A micro servo's case needs closing from below, round its circuit board and lead. The case above is 12 x 23 mm, with a 12.9 mm round swelling about the motor axis at y = -4.85. Its underside is the datum. It has a socket 1.1 mm deep: a 12.02 mm round end about the motor axis, sides closing in by 7.5 degrees each, and a straight end at y = 10.5 with 3.3 mm corners. A joint ring of 0.5 mm cord must seal there. The board's lower face hangs 1.1 mm below the datum and its soldered pins 1.8 mm. The board's edge runs 1.1 mm inside the socket's round end and sides, and the board ends at y = 8. A flat lead of 3.9 x 1.3 mm leaves at the +y end, 1.75 mm below, through a rubber grommet. Four M1.4 screws at x = ±4.75, y = ±10.25 have heads 2.5 mm across and 0.8 mm high, which bear 3.2 mm below the datum, each over a small sealing ring. The mount leaves 6 mm of depth. Mud and splashes reach it, and 6,000 are made a year.

Depth comes first: a 0.8 mm floor, room for the lead under the board and the screw heads' bearing height give a cover 4 mm deep. It is milled from 6061-T6 and anodised, since the lip is only 0.45 mm thick behind its ring groove.

The lip stands 0.9 mm into the socket with 0.03 mm of play all round. The floor of its groove lies 0.4 mm from the socket's wall, which squeezes the 0.5 mm cord by a fifth. The outline is convex everywhere, which keeps a stretched ring seated.

Two ledges stop 0.3 mm short of the board. They back it if it is pushed, but the screws can't clamp it. The corners are notched 0.8 mm deep, so the heads end flush with the base, and a counterbore 1.9 mm across and 0.35 mm deep under each holds its ring. The lead's window is a 5.4 x 2.8 mm slot with round ends, which a grommet can fill without sharp corners.

The model, in CadQuery:

```python
"""Bottom cover. Its base lies on z = 0 and its lip points up; the brief's datum, the underside of the case above, is at z = 4."""

import math
import cadquery as cq

WIDTH, LENGTH, CORNER_R = 12, 23, 1
COVER_H = 4
BASE_EDGE = 0.2
LEAD_IN = 0.1
SHAFT_LEAD_IN = 0.25
OUTPUT_Y = 5.9
BARREL_D, BARREL_BLEND = 12.9, 4  # the swelling round the motor
STAGE_1 = 0.15, 8, 49, 4.35, 0.03, 20
STAGE_4 = 0.3, 10, 32, 6.4, 0.012, 25
CENTRE_Y = OUTPUT_Y - STAGE_4[3]
MOTOR_Y = CENTRE_Y - STAGE_1[3]
MOTOR_D = 12
MOTOR_L = 11
BRUSH_BAR_H = 1.4
BOND = 0.02
SCREW_HEAD_H = 0.8
SCREW_X, SCREW_Y, SCREW_HOLE, NOTCH_R = 4.75, 10.25, 1.5, 1.35
SCREW_GLAND_D = 1.9
SCREW_GLAND_H = 0.35
JOINT_GLAND = 0.4
JOINT_GLAND_W = 0.6
COVER_LIP_H = 0.9
LIP_PLAY = 0.03
LIP_WALL = 0.85
BAY_END_Y = 10.5
BAY_CORNER_R = 3.3
BAY_BLEND = 3.3
SEAT_H = 12.1
SOCKET_TAPER = 7.5
FLOOR_T, LEDGE_W, LEDGE_PLAY = 0.8, 3.4, 0.3  # the board hangs on motor and potentiometer, clear of the cover's ledges
BOARD_T = 0.8
LEAD_Z = 2.25
WINDOW_W = 5.4
WINDOW_H = 2.8
NECK_L = 2.6
BEAD_L = 0.7
MIDDLE_Z = COVER_H
SEAT_Z = MIDDLE_Z + SEAT_H
BOARD_Z = SEAT_Z - MOTOR_L - BRUSH_BAR_H - BOARD_T
LEDGE_Z = BOARD_Z - LEDGE_PLAY
MOTOR_SEAT_D = MOTOR_D + BOND
SCREWS = [(sx * SCREW_X, sy * SCREW_Y) for sy in (-1, 1) for sx in (-1, 1)]


def body(height):
    """The block of the middle case and the cover: a rounded rectangle with the barrel blended in."""
    barrel = cq.Workplane("XY").center(0, MOTOR_Y).circle(BARREL_D / 2).extrude(height)
    return (
        cq.Workplane("XY")
        .rect(WIDTH, LENGTH)
        .extrude(height)
        .edges("|Z")
        .fillet(CORNER_R)
        .union(barrel)
        .edges("|Z")
        .filter(lambda e: abs(abs(e.Center().x) - WIDTH / 2) < 0.01 and abs(e.Center().y - MOTOR_Y) < WIDTH / 4)
        .fillet(BARREL_BLEND)
    )


def notches():
    """The cover's corners are cut back for the screw heads."""
    return (
        cq.Workplane("XY")
        .rarray(2 * (SCREW_X + NOTCH_R), 2 * (SCREW_Y + NOTCH_R), 2, 2)
        .rect(4 * NOTCH_R, 4 * NOTCH_R)
        .extrude(SCREW_HEAD_H)
        .edges("|Z")
        .fillet(NOTCH_R)
    )


def socket(z, height, inset=0.0):
    """The socket under the motor bore. It is convex all round, so that the stretched joint ring stays in the groove of the cover's lip."""
    radius, taper = MOTOR_SEAT_D / 2 - inset, math.radians(SOCKET_TAPER)
    end = BAY_END_Y - inset
    half = (radius - (end - MOTOR_Y) * math.sin(taper)) / math.cos(taper)
    x, y = radius * math.cos(taper), MOTOR_Y + radius * math.sin(taper)
    return (
        cq.Workplane("XY", origin=(0, 0, z))
        .moveTo(-x, y)
        .threePointArc((0, MOTOR_Y - radius), (x, y))
        .lineTo(half, end)
        .lineTo(-half, end)
        .close()
        .extrude(height)
        .edges("|Z and >Y")
        .fillet(BAY_CORNER_R - inset)
    )


def narrowed(z, height, inset, width, blend):
    """The socket, narrowed to that width beside the motor."""
    plane = cq.Workplane("XY", origin=(0, MOTOR_Y, z))
    strip = plane.box(width, LENGTH, height, centered=(True, False, False))
    round_motor = plane.circle(MOTOR_SEAT_D / 2 - inset).extrude(height)
    return (
        socket(z, height, inset)
        .intersect(strip)
        .union(round_motor)
        .edges("|Z")
        .filter(lambda e: abs(abs(e.Center().x) - width / 2) < 0.01 and MOTOR_Y < e.Center().y < 0)
        .fillet(blend)
    )


def tray():
    """The room over the cover's floor, between the two ledges that back the board."""
    return narrowed(FLOOR_T, COVER_H, LIP_WALL, 2 * LEDGE_W, BAY_BLEND)


cover = body(COVER_H).faces("<Z").edges().chamfer(BASE_EDGE)

# lip with a groove for the joint ring
cover = (
    cover.union(socket(COVER_H, JOINT_GLAND_W, JOINT_GLAND))
    .union(socket(COVER_H + JOINT_GLAND_W, COVER_LIP_H - JOINT_GLAND_W, LIP_PLAY))
    .faces(">Z")
    .edges()
    .chamfer(LEAD_IN)
)

cover = cover.cut(socket(LEDGE_Z, COVER_H, LIP_WALL))
mouth = cover.faces(">Z").val().innerWires()[0]
cover = cover.newObject(mouth.Edges()).chamfer(SHAFT_LEAD_IN)  # leads the board in
cover = cover.cut(tray()).cut(notches())

screw_seats = cq.Workplane(cq.Plane(origin=(0, 0, SCREW_HEAD_H), xDir=(1, 0, 0), normal=(0, 0, -1)))
cover = (
    cover.copyWorkplane(screw_seats)
    .pushPoints(SCREWS)
    .cboreHole(SCREW_HOLE, SCREW_GLAND_D, SCREW_GLAND_H)
)

# window for the grommet
window = (
    cq.Workplane("XZ", origin=(0, LENGTH / 2, 0))
    .center(0, LEAD_Z)
    .slot2D(WINDOW_W, WINDOW_H)
    .extrude(NECK_L + BEAD_L)
)

result = cover.cut(window)
```
